We need a seal between the resolver housing of a robot motor and its rear lid, 12,000 a year. It must keep out dust and splashes (IP64) beside a warm motor.

Coordinates are from the shaft axis, in mm. Both parts have the same section: a 155 square with corners cut back through (77.5, 39), (52, 52), (39, 77.5), edges rounded to radius 8. The housing's land reaches 4 in from this section, of which draft and a broken edge leave 3.3 flat. It widens to bosses of radius 5.5 at (70, -35) and of radius 8.5 at (70, 35), each repeated every quarter turn. A pocket for a screw head cuts into each 8.5 boss from outside, and leaves about 1.6 of land at the narrowest. A lip on the lid passes inside the land with 0.3 to spare.

M4 screws pass at (70, -35) and its quarter turns. Round each the lid has a cast metal stop 7.4 across, which holds the faces 1.5 apart. The housing's face is machined. The lid's is as cast and may bow by about 0.17 between screws.

The lid's bow sets the thickness. A sheet of 2 mm closed to 1.5 mm is squeezed by 0.5 mm, so where the lid bows by 0.17 mm there is still 0.33 mm left. A 1 mm sheet could not fill the gap at all.

I choose fluoroelastomer, which stands the motor's heat and oil mist, and cut it flat with a steel-rule die; nothing in the shape needs a mould. The outer edge lies 0.4 mm inside the section, so that the squeezed rubber does not bulge far out of the seam. The inner edge follows the land, bosses included, and clears the lid's lip by the same 0.3 mm. Beside the screw-head pockets the rubber seals on only 1.6 mm of land, as wide as the web between each hole and the inner edge (5.5 - 3.9 = 1.6 mm).

The four holes are 7.8 mm, 0.2 mm a side over the stops. The stops stand on the lid, so the rubber must go onto the lid first, over its lip and stops; laid on the housing, it could shift and be caught beneath them. On the lid it cannot shift sideways, but it is loose, and must be held against the lid until it meets the housing.

CAD program (CadQuery, mm):

```python
"""Cover gasket."""

import math
import cadquery as cq

HALF, FLAT, VALLEY, EDGE_R = 77.5, 39, 52, 8
LOBE_OUT, LOBE_ALONG = 70, 35
WALL = 4
ROOM_R = 3
M4_BOSS_R = 5.5
GASKET_INSET = 0.4
STOP_HOLE = 7.8
COVER_GASKET_T = 2
HOUSING_LUG_R = 8.5
QUARTERS = (0, 90, 180, 270)


def turned(point, degrees):
    c, s = math.cos(math.radians(degrees)), math.sin(math.radians(degrees))
    return (point[0] * c - point[1] * s, point[0] * s + point[1] * c, *point[2:])


TIE_LOBES = [turned((LOBE_OUT, -LOBE_ALONG), a) for a in QUARTERS]
LUG_LOBES = [turned((LOBE_OUT, LOBE_ALONG), a) for a in QUARTERS]
BODY_CORNERS = [turned(p, a) for a in QUARTERS for p in ((HALF, FLAT), (VALLEY, VALLEY), (FLAT, HALF))]


def discs(places, diameter):
    return cq.Workplane("XY").pushPoints(places).circle(diameter / 2)


def lobed(grow):
    """The body's section, grown all round."""
    outline = cq.Wire.makePolygon([cq.Vector(x, y, 0) for x, y in BODY_CORNERS], close=True)
    outline = outline.fillet2D(EDGE_R, outline.Vertices())
    return cq.Workplane("XY").add(outline).toPending().offset2D(grow)


def room(grow, tie_boss, lug_boss):
    """The inside of a casting: the section less the bosses in its lobes."""
    core = (
        lobed(grow - ROOM_R).extrude(-COVER_GASKET_T)
        .cut(discs(TIE_LOBES, 2 * (tie_boss + ROOM_R)).extrude(-COVER_GASKET_T))
        .cut(discs(LUG_LOBES, 2 * (lug_boss + ROOM_R)).extrude(-COVER_GASKET_T))
    )
    return core.faces(">Z").wires().toPending().offset2D(ROOM_R)


def cover_room(inset):
    """The mouth of the resolver housing, which the cover's lip follows."""
    return room(-WALL - inset, M4_BOSS_R + inset, HOUSING_LUG_R + inset)


stops = TIE_LOBES
thickness = COVER_GASKET_T
inside = cover_room(0).extrude(thickness, combine=False)

result = (
    lobed(-GASKET_INSET).extrude(thickness)
    .cut(inside)
    .cut(discs(stops, STOP_HOLE).extrude(thickness))
)
```
